Two breaker poles sit side by side, and their plastic handles must move as one. Design the bar that joins them.

Both handles turn on one axis, and all distances here are from it. The grips are 17.5 mm apart between centres, 15.6 mm wide and 3.4 mm thick, with a round nose centred 9.7 mm out. At 8.5 mm a 1.2 mm wide groove runs across both faces of each grip and leaves a 2 mm neck. The case's round cheeks reach 6.8 mm out, and the handles swing 86° past them.

The breaker is 35 mm wide with others tight against it, so nothing may stick out sideways. The bar goes on last, from the side, and must not come off in use. Somebody may shove it with 100 N at any point. Plan for 500,000 a year at the lowest cost.

A channel that wraps both grips has the same section all along, so it is sawn from extruded 6063-T6 aluminium and painted black. The metal can also be crimped, which saves a separate fastener.

The walls are 1 mm thick and the inside is 3.6 mm wide, 0.1 mm clear of each face of the grip. One edge carries a lip that runs in the groove and reaches 0.5 mm behind the grip. The other edge is plain. Once the bar has been slid on, a 4 mm long dent per handle is pressed into the groove there, down to the neck. These dents stop the bar pulling off, but they don't hold it sideways: they only touch the necks, and the opposite wall has 0.1 mm of play, so with them alone the bar could slide out along the groove. A third dent, 1.4 mm long and 0.6 mm deep, is therefore pressed into the bar's round back in the middle of the 1.9 mm gap between the grips. It reaches 0.5 mm past their noses and catches on their ends after 0.25 mm either way.

Between the grips the bar alone carries the load: 100 N / 11.1 mm² = 9 MPa in shear. If one handle sticks and a finger shoves the bar's other end, 17 mm from the stuck grip, it also bends: with no help from the free handle, 100 N × 17 mm / 13.5 mm³ = 126 MPa, and 6063-T6 yields at 170 MPa. Walls of 0.75 mm would have only 9.6 mm³ and reach 177 MPa. The third dent sits close to the most loaded spot, but in the middle of the back, which adds little to the strength in this direction: even if all the metal it covers is left out, 11.8 mm³ remain, and 144 MPa.

It is 32 mm long, so it ends 1.5 mm inside each side of the breaker. Its edges stay 1.25 mm off the cheeks.

The model, in build123d:

```python
"""Tie bar."""

from build123d import *

DRAFT = 0.6
PLAY = 0.1
GRIP_AT = 9.7
GRIP_R = 1.7
GROOVE_AT = 8.5
BAR_L, BAR_T, BAR_DENTS = 32, 1.1, (-12.5, 7.5)
CUT = Mode.SUBTRACT


def rise(sketch, start, end, mode=Mode.ADD, draft=DRAFT):
    """Extrudes a sketch from one level of Z to another, narrowing by the draft."""
    root = Plane((0, 0, start), z_dir=(0, 0, end - start))
    prisms = extrude(Pos(0, 0, start) * sketch, abs(end - start), root.z_dir, mode=Mode.PRIVATE).solids()
    add([s.draft(s.faces().filter_by(Plane.XY, reverse=True), root, draft) if draft else s for s in prisms], mode=mode)


def discs(d, *centres):
    with BuildSketch() as s:
        with Locations(*centres):
            Circle(d / 2)
    return s.sketch


def boxes(*spans):
    """Rectangles, each as (x from, x to, y from, y to)."""
    with BuildSketch() as s:
        for x0, x1, y0, y1 in spans:
            with Locations(((x0 + x1) / 2, (y0 + y1) / 2)):
                Rectangle(x1 - x0, y1 - y0)
    return s.sketch


def tie_bar_section():
    inner, outer = GRIP_R + PLAY, GRIP_R + BAR_T
    with BuildSketch() as s:
        add(discs(2 * outer, (-GRIP_AT, 0)) + boxes((-GRIP_AT, 0, -outer, outer)))
        add(discs(2 * inner, (-GRIP_AT, 0)) + boxes((-GRIP_AT, 0, -inner, inner), (-GROOVE_AT + 0.45, 1, -3, 3)), mode=CUT)
        add(boxes((-GROOVE_AT - 0.45, -GROOVE_AT + 0.45, -outer, -inner + 0.6)))
    return s.sketch


dents = BAR_DENTS

span = (-GROOVE_AT - 0.55, -GROOVE_AT + 0.45)
back = -GRIP_AT - GRIP_R - BAR_T + 0.6  # floor of the dent in the round back
with BuildPart() as p:
    extrude(tie_bar_section(), BAR_L / 2, both=True)
    for z in dents:
        rise(boxes((*span, GRIP_R + BAR_T - 0.6, 3)), z - 2, z + 2, CUT, 0)
        rise(boxes((*span, GRIP_R - 0.7, GRIP_R + PLAY)), z - 2, z + 2, draft=0)
    # Between the grips, a dent in the back keeps the bar from sliding out along their grooves
    rise(boxes((back - 1, back, -3, 3)), -0.7, 0.7, CUT, 0)
    rise(boxes((back + 0.2, back + BAR_T - PLAY, -1.4, 1.4)), -0.7, 0.7, draft=0)

result = p.part
```
